Needed: 3,000 rings a year, to clamp two thin metal diaphragms in a gas valve and guide the button that works them. Heights are from the top of the diaphragms' flat rims.

- The diaphragms are 16.7 mm across and lie on a steel ledge in a 16.8 mm pocket. The ledge is flat from 14.8 mm outward.
- Inside 15 mm they dome upward by 0.5 mm and must move freely.
- An actuator spigot bears down at 3.0 mm, on a face from 7.9 to 16.6 mm in diameter, with 5 kN. It turns while it is tightened; its end is silvered, and the diaphragms are dry.
- The button is 6.9 mm across, lifts 0.4 mm and runs dry.
- The rims must seal metal to metal against 8.6 bar.
- -10 to 80 °C.

Sealing metal to metal takes high pressure, so the 5 kN must land on a narrow band. The outer edge is relieved to 15.9 mm, and inside a 1.5 mm radius ends the flat at about 15.3 mm. That leaves a land 0.28 mm wide with 14 mm², and 5,000 / 14 gives about 360 MPa. It lies wholly on the flat of the ledge.

From the land the underside rises as a cone, to 0.9 mm at the guide bore, well clear of the 0.5 mm dome. The radius also spares the foils a sharp edge where they start to bend.

The guide bore is 7.0 mm, which gives the button 0.1 mm of play. The outside is 16.75 mm, so the pocket centres the ring. As the spigot is tightened, its silvered end slips on the ring, which stands still on the dry foils and doesn't scuff their rims.

I turn it from 304 bar and lap the land flat.

The model, in OpenSCAD:

```openscad
// Clamp ring.

$fn = 96;

EDGE = 0.2;
POCKET_D = 16.8;
DOME_D = 15;
RING_D = POCKET_D - 0.05;
RING_H = 3;
RING_CONE = 0.9;
RING_BLEND = 1.5;
RING_LAND_D = 15.9;
GUIDE_D = 7;

RING_OUTSIDE = [
    [RING_LAND_D / 2, 0],
    [RING_D / 2, EDGE],
    [RING_D / 2, RING_H - EDGE],
    [RING_D / 2 - EDGE, RING_H]
];

RING_INSIDE = [
    [GUIDE_D / 2 + EDGE, RING_H],
    [GUIDE_D / 2, RING_H - EDGE],
    [GUIDE_D / 2, RING_CONE]
];

// The rounded edge between the inner cone and the bottom land.
CONE_ANGLE = atan2(RING_CONE, (DOME_D - GUIDE_D) / 2);
BLEND_X = DOME_D / 2 + RING_BLEND * tan(CONE_ANGLE / 2);
BLEND_STEPS = 8;
RING_CORNER = [
    for (i = [0 : BLEND_STEPS])
        let (a = CONE_ANGLE * (1 - i / BLEND_STEPS))
        [BLEND_X - RING_BLEND * sin(a), RING_BLEND * (1 - cos(a))]
];

module ring() {
    rotate_extrude()
        polygon(concat(RING_OUTSIDE, RING_INSIDE, RING_CORNER));
}

ring();
```
